Inside the mast of a wrapping robot, a sensor near each end of the carriage's stroke must see a steel flag go by. Each needs a holder on the chain shield. Datum: the shield's front face (distances forward) and the mast's centre plane (distances to the left), in mm.

- Sensor: M12 × 1, 56 long, two nuts 18 across flats. It points rearward, 50 left, its face 17 forward.
- Flag: a vertical plate with its front face 13.6 forward, reaching 60 left. It passes up and down.
- Chain: its side is 28.5 left.
- Fixing: two M4 screws through the shield, 85 left, 10 above and 10 below the sensor's axis.
- The sensor is set from the mast's open front.

There is no load beyond the sensor and cable. Annual quantity: 1200.

The holder has to reach round the flag's edge, so it is a Z with two bends: a foot on the shield, a web running forward, and a leg that turns in front of the flag. The web's inner face is 66.6 mm left, more than 6 mm clear of the passing flag. The leg ends 36 mm left, 7.5 mm short of the chain.

The leg's rear face is 41 mm in front of the shield. About 24 mm of the sensor then stands out behind it, and the rest points to the open front, where the sensor can be set. Between the bend's 5 mm radius and the sensor's hole there is just room for the nut to sit flat.

It is 4.76 mm S235, 36 mm high, laser cut, folded and zinc plated. That is stiff enough not to shake, and takes M4 threads in the foot, so the screws need no nuts. The sensor's hole is 12.5 mm.

CAD program (build123d, mm):

```python
"""Limit bracket. Its sensor looks aft, the way in which the carriage has little play, and is set from the open front.

x runs to the rear, with the shield's front face at x = 249; y = 0 is the mast's centre plane, and left is -y; z = 0 is the sensor's axis.
"""

from build123d import *

T5 = 4.76
SENSOR_SCREW_Y = -85
SENSOR_SCREW_PITCH = 20
LIMIT_Y, LIMIT_LEG_X, LIMIT_WEB_Y = -50, 208, -69
SHIELD_X = 249
FORE = (-1, 0, 0)
SIDES = (-1, 1)


def folded(middle, t, radius):
    """The section of a bent sheet: `middle` lists the corners of its middle line, `radius` is inside."""
    with BuildSketch(mode=Mode.PRIVATE) as sketch:
        with BuildLine():
            FilletPolyline(*middle, radius=radius + t / 2)
        trace(line_width=t)
    return Sketch([f if f.normal_at().Z > 0 else -f for f in sketch.sketch.faces()])


def bores(d, places, way, depth):
    """Drills that start at `places` and run `depth` along `way`, as solids to subtract."""
    return [Solid.make_cylinder(d / 2, depth, Plane(origin=p, z_dir=way)) for p in places]


def shield_bracket(leg, sensor, toward):
    """A foot on the left shield, and a leg along the corners `leg` that holds a sensor."""
    x = SHIELD_X - T5 / 2
    with BuildPart() as bracket:
        with BuildSketch():
            add(folded([*leg, (x, leg[-1][1]), (x, SENSOR_SCREW_Y - 9)], T5, 5))
        extrude(amount=18, both=True)
        add(bores(12.5, [sensor], toward, T5), mode=Mode.SUBTRACT)
        add(bores(4, [(SHIELD_X, SENSOR_SCREW_Y, s * SENSOR_SCREW_PITCH / 2) for s in SIDES], FORE, T5), mode=Mode.SUBTRACT)
    return bracket.part


x = LIMIT_LEG_X - T5 / 2

result = shield_bracket([(x, LIMIT_Y + 14), (x, LIMIT_WEB_Y)], (LIMIT_LEG_X, LIMIT_Y), FORE)
```
